Three planets share the load in the fast stage of a wheel reducer, and we need 1200 of them a year.

Each runs on a hardened 8 mm pin, 15 mm from the stage's axis. It meshes with a 20-tooth sun, 13 mm wide, and a fixed 100-tooth ring, 16 mm wide, both of module 0.5 with a 20 degree pressure angle. The carrier's two faces are 13 mm apart, and a hardened washer, 8 x 14 x 0.5, lies against each. At peak torque every mesh passes 640 N, so the pin takes 1280 N; in steady running it is a third of that. The planet spins on its pin at 1250 rpm for whole shifts, greased once for life.

Centre distance and module give 40 teeth: 0.5 x (20 + 40) / 2 = 15 mm. Between the washers there is 12 mm; a width of 11.7 mm leaves 0.15 mm of play on each side and uses the rest for tooth strength.

The bearing is the real choice. A plain bore on the 8 mm pin would run at 427 / (8 x 11.7) = 4.6 MPa and 0.5 m/s all day, too warm for one filling of grease. So the bore is 11.99 mm, a light press for a drawn-cup needle bearing of 12 mm outside and 10 mm length. About 3.4 mm of steel remains between bore and tooth roots, enough to keep the rim stiff.

The blank is turned from 16MnCr5, hobbed, case-hardened and ground. The case is kept thin, since a module 0.5 tooth is under 1 mm thick at the pitch line and mustn't harden through. Ends are chamfered 0.3 mm.

CAD program (CadQuery, mm):

```python
"""First planet."""

import math
import cadquery as cq

TIGHT = 0.01
EDGE = 0.3
PRESSURE_ANGLE = 20
M1 = 0.5
PLANET1 = 40
BACKLASH1 = 0.04
PIN1_L = 22
NEEDLE1 = (12, 10)
WASHER1 = (14, 0.5)
PLANET1_BORE = NEEDLE1[0] - TIGHT
END_PLAY = 0.15
CARRIER_T = 6
CHEEK_T = 3
PLANET1_W = PIN1_L - CARRIER_T - CHEEK_T - 2 * (WASHER1[1] + END_PLAY)


def polar(radius, angle):
    return radius * math.cos(math.radians(angle)), radius * math.sin(math.radians(angle))


def tooth_flank(module, teeth, tip, root, thinner):
    """(radius, half angle) points of one involute flank, from root to tip."""
    pitch = module * teeth / 2
    base = pitch * math.cos(math.radians(PRESSURE_ANGLE))
    involute = lambda r: math.sqrt((r / base) ** 2 - 1) - math.acos(base / r)
    half = lambda r: math.degrees((math.pi * module / 2 - thinner) / (2 * pitch) + involute(pitch) - involute(r))
    start = max(base, root)
    flank = [(r, half(r)) for r in (start, start + 0.45 * (tip - start), tip)]
    return [(root, flank[0][1])] + flank


def toothed(flank, teeth):
    """The outline of a wheel with one tooth on +x."""
    step = 360 / teeth
    root, root_angle = flank[0]
    tip = flank[-1][0]
    outline = cq.Workplane("XY").moveTo(*polar(root, -root_angle))
    for k in range(teeth):
        middle = k * step
        up, down = ([polar(r, middle + side * a) for r, a in flank] for side in (-1, 1))
        outline = (
            outline.lineTo(*up[1])
            .threePointArc(up[2], up[3])
            .threePointArc(polar(tip, middle), down[3])
            .threePointArc(down[2], down[1])
            .lineTo(*down[0])
            .threePointArc(polar(root, middle + step / 2), polar(root, middle + step - root_angle))
        )
    return outline.close()


def tip_d(module, teeth):
    return module * (teeth + 2)


pitch = M1 * PLANET1 / 2
flank = tooth_flank(M1, PLANET1, pitch + 1.1 * M1, pitch - 1.25 * M1, BACKLASH1)

planet = (
    cq.Workplane("XY")
    .circle(tip_d(M1, PLANET1) / 2)
    .circle(PLANET1_BORE / 2)
    .extrude(PLANET1_W)
    .edges("%CIRCLE")
    .chamfer(EDGE)
    .intersect(toothed(flank, PLANET1).extrude(PLANET1_W))
)

result = planet
```
